The coil of a 24 V motor brake needs a carrier that also holds its electrical socket.

Heights count from the floor of the iron pocket, radii from the shaft axis.
- The pocket is a ring from 72.5 to 92.5 mm diameter, 17.5 mm deep. A steel plate moves 0.2 mm above its rim.
- At the top an 8 mm wide slot leads out through the iron, which ends at 56 mm radius. The motor housing begins at 61.5 mm.
- Winding: 720 turns of 0.375 mm wire, about 0.41 mm over the enamel.
- Socket: 7.25 mm wide and 4.25 mm thick, its base at 53.5 mm radius, its middle 13.5 mm above the floor. A plug is pushed in from outside. The wire's ends are soldered to its pins.

Afterwards everything is potted in epoxy. It runs at 120 °C. Quantity: 10,000 a year.

Copper space decides this part, so its walls are as thin as I dare to mould: about 1 mm at core and flanges. PA6 with 30 % glass fills such walls and stands 120 °C. The plain grade burns, so it must be ordered as a flame-retardant one, UL 94 V-0.

The ring fits the pocket with 0.2 mm play a side and is 16.6 mm high, 0.9 mm below the rim. The winding space is about 8.2 x 14.2 mm, or 0.16 mm² a turn. Wire of 0.41 mm fits only if it is laid in neat layers. The flanges thicken by 0.2 mm toward the core, which gives the mould's two slides their draft.

From the upper flange a tongue 7.2 mm wide and 1 mm thick runs out through the slot. The socket is glued under it, at the height asked. The tongue ends at 58 mm radius, 2 mm outside the iron and 3.5 mm short of the housing. The mould's gate sits on that free tip, where its mark touches nothing.

The model, in build123d:

```python
"""Brake bobbin. A tongue on the upper flange carries the socket, to whose pins the wire's ends are soldered."""

from build123d import *

BRAKE_POCKET = (72.5, 92.5, 17.5)
BOBBIN_H = 16.6
BOBBIN_WALL = 1
BOBBIN_PLAY = 0.2
BOBBIN_TONGUE = (7.2, 58)


def half_section(*points):
    """An outline of (radius, z) points, to be revolved about Z."""
    with BuildSketch(Plane.XZ) as sketch:
        Polygon(*points, align=None)
    return sketch.sketch


BOBBIN_IN, BOBBIN_OUT = BRAKE_POCKET[0] / 2 + BOBBIN_PLAY, BRAKE_POCKET[1] / 2 - BOBBIN_PLAY
BOBBIN_CORE, BOBBIN_TAPER = BOBBIN_IN + BOBBIN_WALL + 0.1, 0.2

root = BOBBIN_WALL + BOBBIN_TAPER
with BuildPart() as bobbin:
    revolve(half_section((BOBBIN_IN + 0.15, 0), (BOBBIN_OUT, 0), (BOBBIN_OUT, BOBBIN_WALL), (BOBBIN_CORE, root), (BOBBIN_CORE, BOBBIN_H - root),
                         (BOBBIN_OUT, BOBBIN_H - BOBBIN_WALL), (BOBBIN_OUT, BOBBIN_H), (BOBBIN_IN, BOBBIN_H)))
    with BuildSketch(Plane.XY.offset(BOBBIN_H)):
        with Locations((0, BOBBIN_CORE)):
            RectangleRounded(BOBBIN_TONGUE[0], BOBBIN_TONGUE[1] - BOBBIN_CORE, 1, align=(Align.CENTER, Align.MIN))
    extrude(amount=-BOBBIN_WALL)

result = bobbin.part
```
